This part is the front of a plug-in fan module: air outlet, handle and anchor for two latches. Axes start at the middle of the fans' outlet faces: x across, z up, y into the switch.

- Bay 83.6 x 42 mm; the front sits flush with the switch at y = -27. Nothing beyond y = -62.
- Two 40 mm fans at x = ±21, bores 38 mm. A 0.58 mm stack lies between them and this part: a grille, and a frame whose spring fingers fold forward round this part's rim to y = -12.
- M3 screws at (±5, 16), (37, ±16) and (-37, -16) end at y = -8. The fan holes at (±5, -16), 3.8 mm wide at their mouths, are free for locating. A 3.1 mm light pipe runs to the front at (-37, 16). A label, 52 x 5.3 mm, goes on the front at (-6, 15.9).
- Latch strips, 18 mm high, swing inward from y = -8. Their lugs seat at y = -3.2, screwed at (±37.5, ±6); each pulls 25 N along +y.
- Grips 20 mm high, y = -28 to -55, inner faces at x = ±25.5, must stop after about 11° of swing.
- Handle pull 100 N; air 60 °C; UL 94 V-0.
- 50,000 a year.

The handle, the duct and the latch anchors all meet here, so one moulding in PC-ABS V0 replaces a bolted frame. At 50,000 a year I want a tool without slides. The loop therefore narrows from 56 mm at the duct to 21 mm at the bar, and the core passes through the duct to shape it.

The bar is 4 x 9.7 mm. Taken as simply supported under 100 N, it sees about 100 × 21 / 4 / 25.9 = 20 MPa. Its sloping arms also stop the grips.

Five bosses take heat-set inserts, since the resin's own threads would suffer in repair. Two 3.1 mm pegs locate the stack. A drafted hole at the last corner lets the light pipe through.

Notches 19 mm high let the latches swing. They cut away the side wall in front of the lug bosses, so ribs 1.5 mm thick above and below each notch tie those bosses to the front wall.

The model, in FreeCAD:

```python
"""Bezel."""

import FreeCAD as App
import Part
from FreeCAD import Vector
from math import cos, radians, sin, tan

DRAFT = 0.6
SLOPE = tan(radians(DRAFT))
FAN_X = 21
HOLE_Z = 16
INNER_X, OUTER_X = FAN_X - HOLE_Z, FAN_X + HOLE_Z
HOLES = [(x, z) for x in (-OUTER_X, -INNER_X, INNER_X, OUTER_X) for z in (-HOLE_Z, HOLE_Z)]
LENS = (-OUTER_X, HOLE_Z)
DOWELS, DOWEL = [(-INNER_X, -HOLE_Z), (INNER_X, -HOLE_Z)], (3.1, 2.6)
SCREWS = [hole for hole in HOLES if hole not in (LENS, *DOWELS)]
CLEAR = 3.4
GRILLE_T = 0.5
FOIL = 0.08
BEZEL_W, BEZEL_H, BEZEL_R, WALL, SIDE_WALL, EDGE = 81, 40, 4.5, 2, 1.6, 0.4
FRONT_Y, BACK_Y, PARTING_Y, RIM_H = -27, -GRILLE_T - FOIL, -1.6, 39.3
DUCT_X, DUCT_TOP, FLOOR_FRONT, FLOOR_BACK, ROOF_DRAFT, SIDE_DRAFT = 28, 12, -16.3, -18.7, 1, 2.2
POST_W, POST_L, NOTCH_H, NOTCH_R, ROOT_Y = 2, 4.5, 19, 1.5, -8
FLOOR_BOSS, NOSE = 4.4, 0.7
BOSS = 7
INSERT_SEAT = (3.8, 7)
CORE_L = 22
LUG_Y = -3.2
LUG_BOSS = 4.8
LUG_PILOT = 1.8
CHEEK_T, CHEEK_X, CHEEK_LEAN = 1.5, 34.6, 3
RIB_X, RIB_W, RIB_TOP, RIB_END = 11, 1.2, -16.5, -7
GROOVE_X, GROOVE_W, GROOVE_H = 4.3, 1.8, 0.2
LABEL_AT = (-6, 15.9)
RECESS = (52.5, 5.8, 0.6)
HANDLE_Y, KNEE_Y, BAR_T, BAR_H, ARM_H, HANDLE_DRAFT = -56, -43, 4, 9.7, 15, 2.3
FLARE = 2.5
BAR_X, BAR_R, KNEE_X, KNEE_R, LOOP_X, LOOP_R = 15, 2.5, 19.4, 10, 10.5, 2
SPRING_T, SPRING_H = 0.5, 18
SPRING_R = 1.5 * SPRING_T
LUG_X = 37.5
LUG_Z = 6
LUG_TIP = LUG_X - LUG_BOSS / 2
LUGS = [(x, z) for x in (-LUG_X, LUG_X) for z in (-LUG_Z, LUG_Z)]

X, Y, Z = Vector(1, 0, 0), Vector(0, 1, 0), Vector(0, 0, 1)


def rounded_rect(y, width, height, radius, x=0):
    """Wire in the plane at y, centred on (x, 0)."""
    u, v = width / 2 - radius, height / 2 - radius
    arcs = []
    for cx, cz, middle in ((u, v, 45), (-u, v, 135), (-u, -v, 225), (u, -v, 315)):
        angles = [radians(middle + turn) for turn in (-45, 0, 45)]
        arcs.append(Part.Arc(*[Vector(x + cx + radius * cos(a), y, cz + radius * sin(a)) for a in angles]))
    lines = [Part.LineSegment(a.EndPoint, b.StartPoint) for a, b in zip(arcs, arcs[1:] + arcs[:1])]
    return Part.Wire([curve.toShape() for pair in zip(arcs, lines) for curve in pair])


def drafted_rect(start, end, width, height, radius, x=0):
    """Rounded block that narrows from y = start to y = end."""
    draft = abs(end - start) * SLOPE
    wires = [
        rounded_rect(start, width, height, radius, x),
        rounded_rect(end, width - 2 * draft, height - 2 * draft, radius - draft, x),
    ]
    return Part.makeLoft(wires, True, True)


def both_u(half):
    return half + [(-u, v) for u, v in reversed(half)]


def both_v(half):
    return half + [(u, -v) for u, v in reversed(half)]


def both_sides(shapes, normal):
    """The shapes and their mirror images."""
    return shapes + [shape.mirror(Vector(), normal) for shape in shapes]


def prism(points, half):
    """Polygon drawn out by the vector half to either side."""
    face = Part.Face(Part.makePolygon(points + points[:1]))
    return face.translated(half * -1).extrude(half * 2)


def block(*sections):
    """Wedge between two rectangles (y, x0, x1, z0, z1)."""
    (ya, xa0, xa1, za0, za1), (yb, xb0, xb1, zb0, zb1) = sorted(sections)
    return Part.makeWedge(xa0, ya, za0, zb0, xb0, xa1, yb, za1, zb1, xb1)


def rib(x, width, z0, z1, length):
    """Stands on the front plane and narrows toward the back."""
    draft = length * SLOPE
    x0, x1 = x - width / 2, x + width / 2
    return block(
        (FRONT_Y, x0, x1, z0, z1),
        (FRONT_Y + length, x0 + draft, x1 - draft, z0 + draft, z1 - draft),
    )


def boss(x, z, size, front, back, out, reach):
    """Round-nosed boss that narrows toward the back; out points to its wall."""
    wires = []
    for y in (front, back):
        r = size / 2 - (y - front) * SLOPE
        centre, side = Vector(x, y, z), Vector(-out.z, 0, out.x) * r
        end = out * (reach - size / 2 + r)
        a, b = centre + side, centre - side
        curves = [
            Part.Arc(a, centre - out * r, b),
            Part.LineSegment(b, b + end),
            Part.LineSegment(b + end, a + end),
            Part.LineSegment(a + end, a),
        ]
        wires.append(Part.Wire([curve.toShape() for curve in curves]))
    return Part.makeLoft(wires, True, True)


def drafted_pins(points, y, radius, depth):
    """Cores that narrow from y toward the handle."""
    return [
        Part.makeCone(radius, radius - depth * SLOPE, depth, Vector(x, y, z), Vector(0, -1, 0))
        for x, z in points
    ]


def is_along(edge, axis):
    return abs(edge.tangentAt(edge.FirstParameter).dot(axis)) > 0.99


def edges_at(shape, y, axis=None):
    return [
        edge
        for edge in shape.Edges
        if abs(edge.CenterOfMass.y - y) < 0.01 and (axis is None or is_along(edge, axis))
    ]


def handle_side():
    """The handle's side view, drawn out across the module."""
    knee = BAR_H / 2 + (KNEE_Y - HANDLE_Y) * tan(radians(HANDLE_DRAFT))
    half = [(HANDLE_Y, BAR_H / 2), (KNEE_Y, knee), (FRONT_Y - FLARE, ARM_H / 2), (FRONT_Y, ARM_H / 2 + FLARE)]
    side = prism([Vector(0, y, z) for y, z in both_v(half)], X * (BEZEL_W / 2))
    side = side.makeFillet(2 * FLARE, edges_at(side, FRONT_Y - FLARE, X))
    return side.makeFillet(2 * KNEE_R, edges_at(side, KNEE_Y, X))


def handle_loop():
    half = [(DUCT_X, FRONT_Y), (LOOP_X, HANDLE_Y + BAR_T)]
    loop = prism([Vector(x, y, 0) for x, y in both_u(half)], Z * ARM_H)
    return loop.makeFillet(LOOP_R, edges_at(loop, HANDLE_Y + BAR_T, Z))


def bezel_room():
    """The bezel's hollow and the mouth of its duct, without bosses and ribs."""
    sections = []
    for y, floor in ((BACK_Y, FLOOR_BACK), (FRONT_Y, FLOOR_FRONT)):
        side = BEZEL_W / 2 - SIDE_WALL - (BACK_Y - y) * tan(radians(SIDE_DRAFT))
        roof = BEZEL_H / 2 - WALL - (BACK_Y - y) * tan(radians(ROOF_DRAFT))
        sections.append((y, -side, side, floor, roof))
    draft = WALL * SLOPE
    duct = block(
        (FRONT_Y, -DUCT_X, DUCT_X, -BEZEL_H, DUCT_TOP),
        (FRONT_Y + WALL, -DUCT_X - draft, DUCT_X + draft, -BEZEL_H, DUCT_TOP + draft),
    )
    front_wall = Part.makeBox(BEZEL_W, WALL, BEZEL_H, Vector(-BEZEL_W / 2, FRONT_Y, -BEZEL_H / 2)).cut(duct)
    return block(*sections).cut(front_wall)


def boss_bevels():
    """Taken off the noses of the two floor bosses."""
    top = FLOOR_BOSS / 2 - HOLE_Z
    points = [(FRONT_Y, top - NOSE), (FRONT_Y + 2 * NOSE, top + NOSE), (FRONT_Y, top + NOSE)]
    return both_sides([prism([Vector(INNER_X, y, z) for y, z in points], X * (FLOOR_BOSS / 2))], X)


def lug_seats():
    """Sunk in the bezel's back for the springs' lugs and their screws' heads, and bevelled for the springs' bends."""
    edge = BEZEL_W / 2
    seat = [(LUG_TIP - 1, 0), (LUG_TIP - 1, LUG_Y), (edge - SPRING_R, LUG_Y), (edge + SPRING_R, LUG_Y - 2 * SPRING_R), (edge + SPRING_R, 0)]
    return both_sides([prism([Vector(x, y, 0) for x, y in seat], Z * (SPRING_H / 2 + 0.15))], X)


def side_notches():
    """Where the latches swing."""
    notch = drafted_rect(FRONT_Y, ROOT_Y, NOTCH_H, NOTCH_H, NOTCH_R, DUCT_X + POST_W + NOTCH_H / 2)
    return both_sides([notch], X)


def notch_cheeks():
    """Ribs above and below each side notch, which tie the latch's bosses to the front wall"""
    sections = []
    for y in (FRONT_Y, LUG_Y):
        inner, draft = CHEEK_X + (y - ROOT_Y) * tan(radians(CHEEK_LEAN)), (y - FRONT_Y) * SLOPE
        sections.append((y, inner, BEZEL_W / 2, LUG_Z + draft, NOTCH_H / 2 + CHEEK_T - draft))
    return both_sides(both_sides([block(*sections)], Z), X)


def lug_bosses():
    """Two bosses on each side wall for the latch's own screws."""
    return [boss(x, z, LUG_BOSS, ROOT_Y, LUG_Y, X * (x / LUG_X), LUG_BOSS / 2) for x, z in LUGS]


half_plan = [(DUCT_X + POST_W, FRONT_Y), (KNEE_X, KNEE_Y), (BAR_X, HANDLE_Y)]
handle = prism([Vector(x, y, 0) for x, y in both_u(half_plan)], Z * ARM_H)
handle = handle.makeFillet(KNEE_R, edges_at(handle, KNEE_Y, Z))
handle = handle.makeFillet(BAR_R, edges_at(handle, HANDLE_Y, Z))
handle = handle.common(handle_side())
flanks = [
    face
    for face in handle.Faces
    if abs(face.normalAt(face.ParameterRange[0], face.ParameterRange[2]).z) < 0.1
    and face.CenterOfMass.y < FRONT_Y - 1
]
handle = handle.makeFillet(EDGE, [edge for face in flanks for edge in face.Edges if not is_along(edge, Z)])
handle = handle.cut(handle_loop())

room = bezel_room()
for x, z in HOLES:  # bosses for the screws, pegs and light pipe, each tied to the floor or roof
    size = FLOOR_BOSS if (x, z) in DOWELS else BOSS
    room = room.cut(boss(x, z, size, FRONT_Y, BACK_Y, Z * (z / HOLE_Z), size))
# posts that carry the handle
posts = [
    rib(x, POST_W, -BEZEL_H / 2, BEZEL_H / 2, POST_L)
    for x in (-DUCT_X - POST_W / 2, DUCT_X + POST_W / 2)
]
room = room.cut(posts).cut(notch_cheeks())
# floor ribs
ribs = [rib(x, RIB_W, RIB_TOP - 2 * WALL, RIB_TOP, RIB_END - FRONT_Y) for x in (-RIB_X, 0, RIB_X)]
room = room.cut(ribs)

bezel = drafted_rect(PARTING_Y, FRONT_Y, BEZEL_W, BEZEL_H, BEZEL_R)
bezel = bezel.makeFillet(EDGE, edges_at(bezel, FRONT_Y))
# rear rim, clear of the fingers' heels
rim = Part.Face(rounded_rect(PARTING_Y, BEZEL_W, RIM_H, BEZEL_R)).extrude(Y * (BACK_Y - PARTING_Y))
bezel = bezel.fuse(rim).cut(room).cut(boss_bevels()).cut(side_notches())
bezel = bezel.fuse(lug_bosses()).cut(lug_seats())
bezel = bezel.cut(drafted_pins(LUGS, LUG_Y, LUG_PILOT / 2, LUG_Y - ROOT_Y))
for size, depth in (INSERT_SEAT, (CLEAR, CORE_L)):  # seats for the inserts, cored on toward the front
    bezel = bezel.cut(drafted_pins(SCREWS, BACK_Y, size / 2, depth))
# the light pipe's way to the front
bezel = bezel.cut(drafted_pins([LENS], BACK_Y, CLEAR / 2 + (BACK_Y - FRONT_Y) * SLOPE, BACK_Y - FRONT_Y))
label_corner = Vector(LABEL_AT[0] - RECESS[0] / 2, FRONT_Y, LABEL_AT[1] - RECESS[1] / 2)
bezel = bezel.cut(Part.makeBox(RECESS[0], RECESS[2], RECESS[1], label_corner))
for x in (-GROOVE_X, GROOVE_X):  # two shallow grooves over the roof bosses
    left, right = x - GROOVE_W / 2, x + GROOVE_W / 2
    bottom, top = BEZEL_H / 2 - GROOVE_H, BEZEL_H / 2 - GROOVE_H + WALL
    draft = (PARTING_Y - FRONT_Y) * SLOPE
    bezel = bezel.cut(
        block(
            (PARTING_Y, left, right, bottom, top),
            (FRONT_Y, left - draft, right + draft, bottom - draft, top + draft),
        )
    )
# pegs that set the finger frame, the grille and the fans in line
for x, z in DOWELS:
    peg = Part.makeCylinder(DOWEL[0] / 2, DOWEL[1], Vector(x, BACK_Y, z), Y)
    bezel = bezel.fuse(peg.makeChamfer(EDGE, edges_at(peg, BACK_Y + DOWEL[1])))

result = bezel.fuse(handle).removeSplitter()
Part.show(result)
```
